Installers take this cover off a pump drive to reach the mains terminals, then close it again to IP54. It drops into a recess of 86.6 x 130.6 mm, 4.5 mm deep, with 3.8 mm corners, and must end flush with the front. In the recess floor is an opening of 72 x 116 mm with 16 mm corners. Four M3 brass inserts, 4 mm across and 6 mm long, lie flush with that floor at x ±36, y ±58 from the centre. A foam gasket, 3 mm thick, lies on the floor and has to be squeezed to 2 mm; it pushes back with about 94 N in all. The gasket has 6.7 mm holes round the inserts. Quantity: 20,000 a year.

The difficulty is the 116 mm between screws, where the gasket pushes the cover up. A thicker plate would stand proud: 4.5 mm of recess less 2 mm of gasket leaves 2.5 mm. So the stiffness goes downwards, as a skirt 16 mm deep and 1.5 mm thick at its root that enters the opening with 0.5 mm clearance all round.

I mould it in PC-ABS V0, since it covers mains terminals. The skirt tapers 0.6° on both faces to leave the tool, and a chamfer at its end guides the cover home.

Four stops, 6 mm across and 2 mm high, bear on the inserts, so the screws can't crush the foam further. The screws are countersunk to keep the front flat. Because the cover sits flush, a notch 8 mm wide and 2 mm deep in the lower edge takes a blade to lift it.

The model, in CadQuery:

```python
"""Terminal cover."""

import cadquery as cq

WALL, DRAFT, INNER_R = 2.5, 1.5, 0.7
COVER_W = 86
COVER_L = 130
COVER_R = 3.5
SEAT_W = 7
OPENING_R = 16
SEAL_GAP = 2
COVER_STOP_D = 6
SKIRT_T, SKIRT_H = 1.5, 16  # keeps the cover flat on its gasket
LEAD_IN, PRY_W, PRY_DEEP = 0.6, 8, 2  # chamfers that guide the cover home, notch for a blade
COVER_SCREWS = [(i * (COVER_W / 2 - SEAT_W), j * (COVER_L / 2 - SEAT_W)) for i in (-1, 1) for j in (-1, 1)]


def rounded(width, length, radius):
    """A rectangle with rounded corners."""
    return cq.Sketch().rect(width, length).vertices().fillet(radius)


skirt_w, skirt_l = COVER_W - 2 * SEAT_W - 1, COVER_L - 2 * SEAT_W - 1

cover = (
    cq.Workplane("XY")
    .placeSketch(rounded(COVER_W, COVER_L, COVER_R))
    .extrude(WALL, taper=DRAFT)
    .faces(">Z")
    .edges()
    .fillet(0.5)
)

# stops, which bear on the inserts
stops = cq.Workplane("XY").pushPoints(COVER_SCREWS).circle(COVER_STOP_D / 2).extrude(-SEAL_GAP)
cover = (
    cover.union(stops)
    .faces("|Z")
    .faces("<Z[1]")
    .edges(cq.selectors.RadiusNthSelector(0))
    .fillet(INNER_R)
)

skirt = (
    cq.Workplane("XY")
    .workplane(invert=True)
    .placeSketch(rounded(skirt_w, skirt_l, OPENING_R))
    .extrude(SKIRT_H, taper=0.6)
    .faces("<Z")
    .edges()
    .chamfer(LEAD_IN)
)
hollow = (
    cq.Workplane("XY")
    .workplane(invert=True)
    .placeSketch(rounded(skirt_w - 2 * SKIRT_T, skirt_l - 2 * SKIRT_T, OPENING_R - SKIRT_T))
    .extrude(SKIRT_H, taper=-0.6)
)
cover = cover.union(skirt).cut(hollow)

cover = (
    cover.faces(">Z")
    .workplane(origin=(0, 0, WALL))
    .pushPoints(COVER_SCREWS)
    .cskHole(3.4, 6.72, 90)  # ISO 10642 M3
)

notch = (
    cq.Workplane("XY", origin=(0, -COVER_L / 2, 0))
    .placeSketch(rounded(PRY_W, 2 * PRY_DEEP, 1))
    .extrude(WALL, taper=-DRAFT)
)

result = cover.cut(notch)
```
